A garden table's top has two rows of slats, which meet at a member across its middle. That member takes the table's main test load and passes it to two rails underneath.

Requirements, from the member's centre:
- 750 N down at the centre; the rails bear it from below at 222 mm left and right.
- The side members' inner edges are at 280 mm. They are 25 mm thick, flush with this piece, and each has a mortise 50.2 × 10.2 mm and 30.5 deep with round ends, at half thickness.
- Thirteen slats join each long edge at 42.9 mm pitch, the middle one at 0. Their tenons are 28 × 8 mm, 8 long, centred 11 mm below the top face, and glued here.
- One 4 mm screw from each rail enters 20 mm from below, 10 mm off the centreline: seen from above, to the far side at the right rail, to the near side at the left.
- Room between the rows: 80 mm at most.
- Rain, sun and frost; no coating. 3,000 a year.

The load settles the section: 750 N on a 444 mm span is 750 × 444 / 4 = 83 N·m. The thickness is fixed at 25 mm, so width is what I can choose. At 60 mm, less the two slat mortises at the middle, the section modulus is about 6,160 mm³ and the stress 13.5 MPa. That is low for teak, which also needs no coating.

The slat mortises are 8.5 mm deep in each edge, so 43 mm stays solid between them. They lie close to half thickness, where they cost little bending strength.

Sawn to length, the piece gets routed tenons of 50 × 10 × 30 mm at its ends, with round edges and a 1 mm lead-in. Two pilots of 2.8 mm, 21 deep, are drilled from below. They are on opposite sides of the centreline, 10 mm off it, as the rails' holes are. A rail put on the wrong way round misses its pilot.

CAD program (FreeCAD, mm):

```python
"""Centre member."""

import FreeCAD as App
import Part
from FreeCAD import Vector

SIDES = (-1, 1)
OUTER, INNER = (-1, 1)  # the way along y that each leg frame's head leans
TOP = 700
TOP_T = 25
SIDE_W = 70
CENTRE_W = 60
SLATS = 13
SLAT_W = 40
SLAT_T = 22  # their weight steadies the table
OPENING = TOP - 2 * SIDE_W
SLAT_PITCH = (OPENING + SLAT_W) / (SLATS + 1)
SLAT_X = [(n - SLATS // 2) * SLAT_PITCH for n in range(SLATS)]
TOP_TENON = (50, 10, 30)
SLAT_TENON = (28, 8, 8)
FIT, GLUE_ROOM, LEAD_IN = 0.2, 0.5, 1
LEG_T = 28
INNER_SPAN = 294
GAP = 2.5  # between moving wood faces
SPAN = {INNER: INNER_SPAN, OUTER: INNER_SPAN + 2 * (LEG_T + GAP)}
RAIL_T = 28
PILOT_D = 2.8
PILOT_DEPTH = 21
SCREW_OFFSET = 10
RAIL_X = SPAN[OUTER] / 2 + LEG_T + GAP + RAIL_T / 2
CENTRE_PILOTS = [(side * RAIL_X, side * SCREW_OFFSET) for side in SIDES]

X, Y, Z = Vector(1, 0, 0), Vector(0, 1, 0), Vector(0, 0, 1)


def slot(centre, along, width, thickness):
    """A round-ended face, upright in z, with its width along the given direction."""
    straight = along * ((width - thickness) / 2)
    tip = along * (width / 2)
    up = Z * (thickness / 2)
    a, b = centre - straight - up, centre + straight - up
    c, d = centre + straight + up, centre - straight + up
    outline = [
        Part.LineSegment(a, b),
        Part.Arc(b, centre + tip, c),
        Part.LineSegment(c, d),
        Part.Arc(d, centre - tip, a),
    ]
    return Part.Face(Part.Wire([curve.toShape() for curve in outline]))


def tenons(span, width, thickness, length):
    """The two tenons of a piece that lies along x, with lead-ins."""
    start = Vector(-span / 2 - length, 0, 0)
    bar = slot(start, Y, width, thickness).extrude(X * (span + 2 * length))
    ends = [edge for edge in bar.Edges if abs(edge.CenterOfMass.x) > span / 2]
    return bar.makeChamfer(LEAD_IN, ends)


def mortises(origin, normal, places, width, thickness, length):
    """What the router takes out of this face, at these places along its x."""
    depth = normal * (-length - GLUE_ROOM)
    return [
        slot(origin + X * x, X, width + FIT, thickness + FIT).extrude(depth)
        for x in places
    ]


width = CENTRE_W
mortised = (-1, 1)
pilots = CENTRE_PILOTS

member = Part.makeBox(OPENING, width, TOP_T, Vector(-OPENING / 2, -width / 2, -TOP_T / 2))
member = member.fuse(tenons(OPENING, *TOP_TENON)).removeSplitter()

for edge in mortised:
    origin = Vector(0, edge * width / 2, (TOP_T - SLAT_T) / 2)
    member = member.cut(mortises(origin, Y * edge, SLAT_X, *SLAT_TENON))

member = member.cut(
    [Part.makeCylinder(PILOT_D / 2, PILOT_DEPTH, Vector(x, y, -TOP_T / 2)) for x, y in pilots]
)

result = member
Part.show(result)
```
